Two cross members carry the battery box of a glass lifting machine, about 60 kg in all, over rough ground. Measured from the machine's middle, each lies across two chassis rails that reach from 50 to 90 mm on either side, and holds the box's floor 60 mm above them; an M8 stud comes down through that floor 143 mm out on each side and must be fastened here, with a nut that can be reached from below. From 90 to 132 mm out, an 8 mm web stands under the member and pushes up when a side stabiliser is loaded; 300 members are needed a year, for outdoor use.

A hollow section gives the 60 mm of height with little weight and flat faces for rails, webs and box. I take 60 × 40 × 3 in S355, sawn to 340 mm, so it runs 27 mm past each stud.

Each end overhangs the rail. With jolts of 3 g, a stud takes about 440 N at 53 mm from the rail, 23 N·m, which is under 3 MPa in this tube.

The top wall has a 9 mm hole for each stud. Its nut sits inside, under that wall. A 20 mm hole in the floor right below lets it in on its socket. That hole begins 133 mm out, 1 mm clear of the web. All holes are drilled in one jig, and the edges of the open ends are broken for the hands that work there.

CAD program (CadQuery, mm):

```python
"""Bearer."""

import cadquery as cq

SIDES = (-1, 1)
RAIL_WALL = 3
BEARER_W = 40
BEARER_H = 60
BEARER_L = 340
SOCKET_D = 20
BATTERY_Y = 143


def hollow(w, h, wall, length):
    """A cold-formed hollow section to EN 10219, its corners twice the wall."""
    outer = cq.Workplane("XY").box(w, length, h).edges("|Y").fillet(2 * wall)
    inner = cq.Workplane("XY").box(w - 2 * wall, length, h - 2 * wall).edges("|Y").fillet(wall)
    return outer.cut(inner)


battery_points = [(0, s * BATTERY_Y) for s in SIDES]

bearer = hollow(BEARER_W, BEARER_H, RAIL_WALL, BEARER_L).translate((0, 0, -BEARER_H / 2))
bolt_holes = cq.Workplane("XY").pushPoints(battery_points).circle(9 / 2).extrude(-RAIL_WALL)
socket_holes = (
    cq.Workplane("XY", origin=(0, 0, -BEARER_H))
    .pushPoints(battery_points)
    .circle(SOCKET_D / 2)
    .extrude(RAIL_WALL)
)

result = bearer.cut(bolt_holes).cut(socket_holes)
```
